- Steers a truck's drive wheel: it turns with the wheel's gearbox below a slewing ring. Datum: steering axis, z = 0 on the gearbox's top face.
- Gearbox: flange 160 in diameter, centring pilot 90 in diameter and 8 high, twelve M8 threads on a 139 circle.
- Slewing ring: the turning inner ring has a bore of 115 and its lower face at z = 22. The fixed outer ring begins at 178 in diameter, at the same height.
- The M8 screws come from above, through the inner ring, into the gearbox.
- Pinion: 20 teeth, module 2.5, 20 degrees, 150 from the axis, from z = -1 to 21.
- Torque 210 N m, peak 500; ±90 degrees at 90 degrees a second.
- 300 needed yearly.

A centre distance of 150 at module 2.5 fixes 100 teeth. At the peak the tooth force is 500 / 0.125 = 4 kN. With a face of 20 mm the root stress is about 180 MPa by Lewis, so 42CrMo4 has margin. The pinion overlaps the face by 1 mm at each end.

The gear also spaces the gearbox from the slewing ring. Its hub, 164 in diameter, rises 2 mm above the teeth and touches only the inner ring, so the teeth pass under the fixed ring without rubbing. A 4 mm spigot centres it in the 115 bore, and the lower 10 mm of its own bore fits the gearbox's pilot. Twelve 9 mm holes let the screws clamp the stack.

A cut ring is turned, drilled and hobbed. The hub is smaller than the tooth roots, so the hob runs straight through.

CAD program (FreeCAD, mm):

```python
"""Ring gear. Its hub bears on the slewing ring's inner ring only."""

import math
import FreeCAD as App
import Part
from FreeCAD import Vector


def polar(radius, angle, centre=(0, 0)):
    return Vector(centre[0] + radius * math.cos(math.radians(angle)), centre[1] + radius * math.sin(math.radians(angle)), 0)


CLEAR = {3: 3.4, 4: 4.5, 5: 5.5, 6: 6.6, 8: 9, 10: 11, 12: 13.5}  # clearance holes, ISO 273
GEARBOX_TOP = 282
MODULE = 2.5
RING_TEETH = 100
GEAR_W = 20
BACKLASH = 0.1
SLEW, SLEW_CIRCLES, SLEW_TRACK, SLEW_HOLES = (115, 240, 28), (139, 217), 178, 12
SLEW_Z = GEARBOX_TOP + GEAR_W + 2


def circle_of(radius, count, start=0, centre=(0, 0)):
    return [polar(radius, start + 360 * k / count, centre) for k in range(count)]


def barrel(diameter, z, centre=(0, 0)):
    """An upright cylinder."""
    return Part.makeCylinder(diameter / 2, z[1] - z[0], Vector(centre[0], centre[1], z[0]))


def gear_outline(teeth):
    """Involute teeth of 20 degrees, the first one on +x."""
    pitch, angle = MODULE * teeth / 2, math.radians(20)
    base, root, tip = pitch * math.cos(angle), pitch - 1.25 * MODULE, pitch + MODULE

    def involute(a):
        return math.tan(a) - a

    def half(r):
        return math.degrees((math.pi * MODULE / 2 - BACKLASH) / (2 * pitch) + involute(angle) - involute(math.acos(min(base / r, 1))))

    def at(r, s, k):
        return polar(r, 360 * k / teeth + s * half(r))

    start, edges = max(base, root), []
    for k in range(teeth):
        if start > root:
            edges.append(Part.makeLine(at(root, -1, k), at(start, -1, k)))
        edges.append(Part.Arc(at(start, -1, k), at((start + tip) / 2, -1, k), at(tip, -1, k)).toShape())
        edges.append(Part.makeLine(at(tip, -1, k), at(tip, 1, k)))
        edges.append(Part.Arc(at(tip, 1, k), at((start + tip) / 2, 1, k), at(start, 1, k)).toShape())
        if start > root:
            edges.append(Part.makeLine(at(start, 1, k), at(root, 1, k)))
        edges.append(Part.makeLine(at(root, 1, k), at(root, -1, (k + 1) % teeth)))
    return Part.Face(Part.Wire(edges))


MOTOR_BOLTS = circle_of(SLEW_CIRCLES[0] / 2, SLEW_HOLES, 180 / SLEW_HOLES)
GEARBOX_PILOT = 90

gear = gear_outline(RING_TEETH).extrude(Vector(0, 0, GEAR_W))
gear = gear.fuse(barrel(SLEW_TRACK - 14, (GEAR_W, SLEW_Z - GEARBOX_TOP)))
gear = gear.fuse(barrel(SLEW[0] - 0.05, (SLEW_Z - GEARBOX_TOP, SLEW_Z - GEARBOX_TOP + 4))).removeSplitter()
gear = gear.cut(barrel(GEARBOX_PILOT + 0.05, (0, 40)))
gear = gear.cut(barrel(GEARBOX_PILOT + 3, (GEAR_W / 2, 40)))
gear = gear.cut([barrel(CLEAR[8], (0, 40), (p.x, p.y)) for p in MOTOR_BOLTS]).removeSplitter()

result = gear
Part.show(result)
```
